Needed: the housing for the gear drive of a toy car's left wheel. Its gears are acetal, greased. Datum: x outward from the centre plane, y rearward from the wheel axle, z up from the floor, in mm.

- Wheel axle: 3 mm steel at (y 0, z 35). The tyre's middle is at x 73, with up to 29 N on it from the floor. Out to x 61 the housing can lie in a notch of the chassis wall, 6.36 wide and open at the top; a tongue of the body cover closes it down to z 38.2.
- Two gears turn on fixed 2 mm pins at (-18.40, 35.64) and (-9.55, 25.45). Their backs lie at x 26.2 and 23.1, their diameter is 21.7. A third gear of that diameter is fast on the axle, with its back at x 20.0 and the end of its 4.8 hub at x 27.9.
- Motor: 20 across, 15 over flats, 25 long, 6.1 nose; axis at (-17.93, 49.13), front face on x 29.8, body outward.
- Lid: closes at x 12.6 with 2.2 screws at (-24, 22), (28, 18.5) and (2, 52).
- Mounting: on bosses at z 21, 2.9 screws at x 34, y 18.5 and 25.5. Chassis floor at z 12.1.
- 100,000 a year.

The axle's overhang decides the shape. If it ended its bearing at the housing floor, the wheel would hang more than 40 mm out. A 6.2 mm tube therefore carries the bearing to x 61, where it lies in the chassis wall's notch and the cover's tongue takes the wheel's upward push. That leaves 12 mm, and 29 x 12 = 350 N mm on the axle.

PA6 is tough and runs well against steel, and greased acetal gears rub on it without trouble. The case is injection moulded, with 1.4 mm walls that follow the gears like a belt and a 1.6 mm floor.

Each gear pin stands in a blind hole of a boss, and the boss ends 0.15 mm short of the gear's back.

The motor goes on from outside. Its nose centres it, an 8 mm deep socket round its flats takes its torque, and a tall boss beside it takes a screw whose washer can hold the end cap. The mounting foot has slots that are open outward: they forgive a case that sits too far inboard, but only 0.15 mm the other way.

The part in build123d (millimetres):

```python
"""Gear case left. The same functions draw the toy's right and arm gearboxes, so their data stand here too; only the left case is built."""

import math
from build123d import *

WALL = 1.6
DRAFT, FINE = 1, 0.6  # degrees on walls, and on ribs, bosses and holes
CURVE = "curve"  # in place of a corner's radius: the outline runs smoothly through this point
BIG = dict(d=2.9, head=5.5, high=2.4, pilot=2.35, clear=3.2, boss=5.6, well=6.2)
SMALL = dict(d=2.2, head=4.2, high=1.8, pilot=1.8, clear=2.4, boss=4.6, well=4.8)
PIN_D = 2
PIN_FREE = 2.1
SHAFT_FREE = 3.1
LEAD_IN = 0.4


def polar(centre, radius, angle):
    return centre[0] + radius * math.cos(math.radians(angle)), centre[1] + radius * math.sin(math.radians(angle))


def pair(*points):
    return [(s * p[0], *p[1:]) for p in points for s in (1, -1)]


def rect(u0, u1, v0, v1, radius=0):
    return [(u0, v0, radius), (u1, v0, radius), (u1, v1, radius), (u0, v1, radius)]


WHEEL_D = 70
AXLE = (0, WHEEL_D / 2)
HIP = (-11, 43)
ELBOW = (-17, 179.5)
HALF_WIDTH = 61
MODULE = 0.5
PINION = 12
GEAR = 42
HIP_MODULE, HIP_TEETH, SECTOR = 0.8, 10, 70
CENTRES = MODULE * (PINION + GEAR) / 2
FIRST = 2
LEVEL = 3.1
BOX_DEPTH = 15.6
END_PLAY = 0.15
PIN_FOOT = -0.4
HIP_MESH = -32  # degrees; places the second gear train of the right gearbox
HIP_GEAR_RISE = 0.5
HIP_SHAFT_FOOT = -14.4
MOTOR_130 = dict(d=20.1, flats=15.1, long=25, cap=5, tabs=3, shaft=9, boss=6.1, nose=1.6, screws=[], clamps=[10.7])
MOTOR_300 = dict(d=24.4, flats=None, long=12.3, cap=2.5, tabs=2.5, shaft=8, boss=6, nose=1.2, screws=pair((8.5, 0)), clamps=[])
MOTOR_SOCKET = 8
MOTOR_PLAY = 0.08


def train(output, *angles):
    """Shafts from the output back to the motor, each one centre distance from the last."""
    shafts = [output]
    for angle in angles:
        shafts.append(polar(shafts[-1], CENTRES, angle))
    return shafts


WHEEL_TRAIN = train(AXLE, 225, 131, 88)
HIP_TRAIN = train(polar(HIP, HIP_MODULE * (HIP_TEETH + SECTOR) / 2, HIP_MESH), 28, 94, 148, 161)
ARM_TRAIN = train(ELBOW, -39, -118, -39, -123)
BOXES = {
    "left": dict(lid=11, way=1, trains=[WHEEL_TRAIN], motor=MOTOR_130, screws=[(-24, 22), (28, 18.5), (2, 52)], pads=[((24, 27), 4)]),
    "right": dict(lid=-11, way=-1, trains=[WHEEL_TRAIN, HIP_TRAIN], motor=MOTOR_130, screws=[(-24, 22), (28, 18.5), (29, 60)], pads=[]),
    "arm": dict(lid=-9.4, way=1, trains=[ARM_TRAIN], motor=MOTOR_300, screws=[(-22.6, 149), (-4, 185)], pads=[]),
}
FOOT_SCREWS, FOOT_Z, FOOT_T = pair((34, 18.5), (34, 25.5)), 21, 2.2
TUBE_D = 6.2


def PLAN(u, v, w):
    return Vector(u, v, w)


def SIDE(u, v, w):
    return Vector(w, u, v)


def outline(view, corners, w, inset=0):
    """A closed sketch outline through corners (u, v) or (u, v, radius), moved inward by inset."""
    given = [Vector(p[0], p[1]) for p in corners]
    kinds = [p[2] if len(p) > 2 else 0 for p in corners]
    count = len(given)
    turn = math.copysign(1, sum(given[k - 1].cross(given[k]).Z for k in range(count)))
    ways = [(given[(k + 1) % count] - given[k]).normalized() for k in range(count)]
    normals = [Vector(-d.Y, d.X) * turn for d in ways]
    at = lambda p: view(p.X, p.Y, w)
    stops = []
    for k, kind in enumerate(kinds):
        mitre = (normals[k - 1] + normals[k]) / (1 + normals[k - 1].dot(normals[k]))
        point = given[k] + mitre * inset
        if kind and kind != CURVE:
            convex = math.copysign(1, ways[k - 1].cross(ways[k]).Z * turn)
            radius = max(kind - convex * inset, 0.2)
            run = radius * math.tan(math.radians(ways[k - 1].get_angle(ways[k]) / 2))
            stops.append([at(point - ways[k - 1] * run), at(point + (mitre - mitre.normalized()) * radius * convex), at(point + ways[k] * run)])
        else:
            stops.append([at(point)])
    edges, through, lengths = [Edge.make_three_point_arc(*stops[0])] if len(stops[0]) > 1 else [], [stops[0][-1]], [0]
    for k in range(1, count + 1):
        stop = stops[k % count]
        through.append(stop[0])
        lengths.append(lengths[-1] + (given[k % count] - given[k - 1]).length)
        if kinds[k % count] != CURVE:
            edges.append(Edge.make_spline(through, parameters=lengths) if len(through) > 2 else Edge.make_line(*through))
            if len(stop) > 1 and k < count:
                edges.append(Edge.make_three_point_arc(*stop))
            through, lengths = [stop[-1]], [0]
    return Wire(edges)


def taper(a, b, draft):
    return abs(b - a) * math.tan(math.radians(draft))


def block(view, corners, a, b, draft=DRAFT, inset=0, to=None):
    """An outline drawn out from a to b. It narrows by the draft on the way, or goes over into another outline."""
    first = outline(view, corners, a, inset)
    if not draft and not to:
        return Solid.extrude(Face(first), view(0, 0, b - a))
    return Solid.make_loft([first, outline(view, to or corners, b, inset + (0 if to else taper(a, b, draft)))], ruled=True)


def rod(view, at, d, a, b, draft=FINE):
    """A round peg or hole, d across at a, that narrows by the draft toward b."""
    plane = Plane(view(*at, a), z_dir=view(0, 0, b - a))
    return Solid.make_cone(d / 2, d / 2 - taper(a, b, draft), abs(b - a), plane) if draft else Solid.make_cylinder(d / 2, abs(b - a), plane)


def boss(view, at, d, tip, root):
    return rod(view, at, d, tip, root, -FINE)


def lead_in(view, at, d, mouth, inward, size=LEAD_IN):
    """The chamfer at the mouth of a bore that runs toward inward."""
    return rod(view, at, d + 2 * size, mouth, mouth + math.copysign(size + 0.1, inward - mouth), 45)


def cut(*shapes):
    """Takes these out of the piece that is being built."""
    add([solid for shape in shapes for solid in shape.solids()], mode=Mode.SUBTRACT)


def join(*shapes):
    add([solid for shape in shapes for solid in shape.solids()])


AXLE_HUB = FIRST + 2 * LEVEL - 2 * END_PLAY


def depth_x(box, depth):
    """The x of a depth in that gearbox."""
    return box["lid"] + box["way"] * (WALL + BOX_DEPTH - depth)


def level(shafts, k):
    """The depth at which the large gear on that shaft of a train begins."""
    return FIRST + LEVEL * (len(shafts) - 2 - k)


def bearing(a, b):
    return math.degrees(math.atan2(b[1] - a[1], b[0] - a[0]))


def box_outline(box, x, grow):
    """A belt round the gears, motors and screw bosses."""
    circles = [(at, MODULE * GEAR / 2 + 1.2) for shafts in box["trains"] for at in shafts[:-1]] + box["pads"]
    circles += [(shafts[-1], box["motor"]["d"] / 2 + 0.8) for shafts in box["trains"]] + [(at, 1.6) for at in box["screws"]] + [(at, 2.4) for at in motor_clamps(box)]
    outmost = [max(circles, key=lambda c: c[0][0] * math.cos(math.radians(a)) + c[0][1] * math.sin(math.radians(a)) + c[1]) for a in range(0, 360, 2)]
    belt = [c for c, last in zip(outmost, outmost[-1:] + outmost) if c != last]
    leave = [bearing(a[0], b[0]) - math.degrees(math.acos((a[1] - b[1]) / math.dist(a[0], b[0]))) for a, b in zip(belt, belt[1:] + belt)]
    on = lambda c, angle: SIDE(*polar(c[0], c[1] + grow, angle), x)
    edges = []
    for k, c in enumerate(belt):
        sweep = (leave[k] - leave[k - 1]) % 360
        edges += [Edge.make_three_point_arc(*(on(c, leave[k] - sweep * f) for f in (1, 0.5, 0))), Edge.make_line(on(c, leave[k]), on(belt[(k + 1) % len(belt)], leave[k]))]
    return Wire(edges)


def box_body(box, depth0, depth1, grow):
    return Solid.make_loft([box_outline(box, depth_x(box, depth0), grow), box_outline(box, depth_x(box, depth1), grow - taper(depth0, depth1, DRAFT))], ruled=True)


def on_shaft(box, at, depth, angle=0):
    """A place on a shaft, with z toward the lid and x at that angle in the side view."""
    return Plane(SIDE(*at, depth_x(box, depth)), x_dir=SIDE(*polar((0, 0), 1, angle), 0), z_dir=(-box["way"], 0, 0)).location


def motor_place(box, shafts):
    """On the outside of the case's floor, a flat toward the first gear."""
    return on_shaft(box, shafts[-1], -WALL, bearing(shafts[-1], shafts[-2]) + 90)


def motor_clamps(box):
    """Beside each flat motor, away from its mesh, stands a screw whose washer holds the end cap down."""
    return [polar(shafts[-1], reach, bearing(shafts[-2], shafts[-1])) for shafts in box["trains"] for reach in box["motor"]["clamps"]]


def motor_room(motor, grow, draft):
    flats = block(PLAN, rect(-20, 20, -motor["flats"] / 2 - grow, motor["flats"] / 2 + grow), 0, -MOTOR_SOCKET, draft)
    return rod(PLAN, (0, 0), motor["d"] + 2 * grow, 0, -MOTOR_SOCKET, draft) & flats


def gear_case(box):
    x, motor = lambda depth: depth_x(box, depth), box["motor"]
    with BuildPart() as case:
        join(box_body(box, BOX_DEPTH, -WALL, 1.4))
        cut(box_body(box, BOX_DEPTH, 0, 0).cut(*[boss(SIDE, at, SMALL["boss"], x(BOX_DEPTH), x(-1)) for at in box["screws"]]))
        cut(*[hole for at in box["screws"] for hole in (rod(SIDE, at, SMALL["pilot"], x(BOX_DEPTH), x(BOX_DEPTH - 8.6)), rod(SIDE, at, 2.6, x(-WALL), x(5.6)))])
        for at in motor_clamps(box):
            top = -WALL - motor["long"]
            join(boss(SIDE, at, BIG["boss"], x(top), x(-WALL)))
            cut(rod(SIDE, at, BIG["pilot"], x(top), x(top + 6.5)), rod(SIDE, at, 3.2, x(0), x(top + 8)))
        for shafts in box["trains"]:  # each motor stands outside, centred by its nose; a socket takes a flat one's torque
            place = motor_place(box, shafts)
            if motor["flats"]:
                join(place * motor_room(motor, MOTOR_PLAY + 1.4, FINE).cut(motor_room(motor, MOTOR_PLAY, -FINE), *[rod(PLAN, at, BIG["boss"] - 1, 0, -MOTOR_SOCKET, 0) for reach in motor["clamps"] for at in ((0, reach), (0, -reach))]))
            cut(place * rod(PLAN, (0, 0), motor["boss"] + 0.06, 0, WALL, 0), place * lead_in(PLAN, (0, 0), motor["boss"] + 0.06, 0, WALL, 0.3), *[place * rod(PLAN, at, 2.2, 0, WALL, 0) for at in motor["screws"]])
            for k, at in enumerate(shafts[1:-1], 1):  # the clusters' pins stand in blind holes of floor and lid
                top = level(shafts, k) - END_PLAY
                join(boss(SIDE, at, 4.5, x(top), x(-1)))
                cut(rod(SIDE, at, PIN_D + 0.02, x(PIN_FOOT), x(top), -FINE), lead_in(SIDE, at, PIN_FREE, x(top), x(0), 0.3))
            if shafts is WHEEL_TRAIN:  # the axle runs in the end of a tube that lies in the chassis wall
                join(boss(SIDE, AXLE, TUBE_D, box["way"] * HALF_WIDTH, x(-1)))
                cut(rod(SIDE, AXLE, SHAFT_FREE, box["way"] * HALF_WIDTH, x(1), -FINE))
            elif shafts is HIP_TRAIN:
                end = level(shafts, 0) + HIP_GEAR_RISE + HIP_SHAFT_FOOT
                join(rod(SIDE, shafts[0], 6.4, x(-WALL + 0.5), x(end)))
                cut(rod(SIDE, shafts[0], SHAFT_FREE, x(end), x(0), -FINE), lead_in(SIDE, shafts[0], SHAFT_FREE, x(0), x(end), 0.3))
            else:
                top = level(shafts, 0) - END_PLAY - AXLE_HUB
                join(boss(SIDE, shafts[0], 5.4, x(top), x(-1)))
                cut(rod(SIDE, shafts[0], SHAFT_FREE, x(top), x(-WALL), -FINE), lead_in(SIDE, shafts[0], SHAFT_FREE, x(top), x(-WALL)))
    return case.part


def foot(view, screws, face, root, way):
    """A drafted plate beside a gearbox, with a slot for each screw; face is the side that lies on the bosses."""
    x, places = screws[0][0], [v for _, v in screws]
    thick, width = sorted((face, face + FOOT_T * (1 if view is PLAN else -1))), (min(places) - 3.6, max(places) + 3.6)
    section = rect(*width, *thick) if view is PLAN else rect(*thick, *width)
    plate = block(SIDE, section, root, x + way * 3.2, FINE, -taper(root, x, FINE))
    r = BIG["clear"] / 2
    return plate.cut(*[block(view, [(x + way * 5, v - r - 0.15), (x - way * r, v - r, r - 0.1), (x - way * r, v + r, r - 0.1), (x + way * 5, v + r + 0.15)], face - 4, face + 4, 0) for v in places])


name = "left"

box = BOXES[name]
with BuildPart() as case:
    join(gear_case(box), foot(PLAN, [at for at in FOOT_SCREWS if at[0] * box["way"] > 0], FOOT_Z, depth_x(box, -1), box["way"]))

result = case.part
```
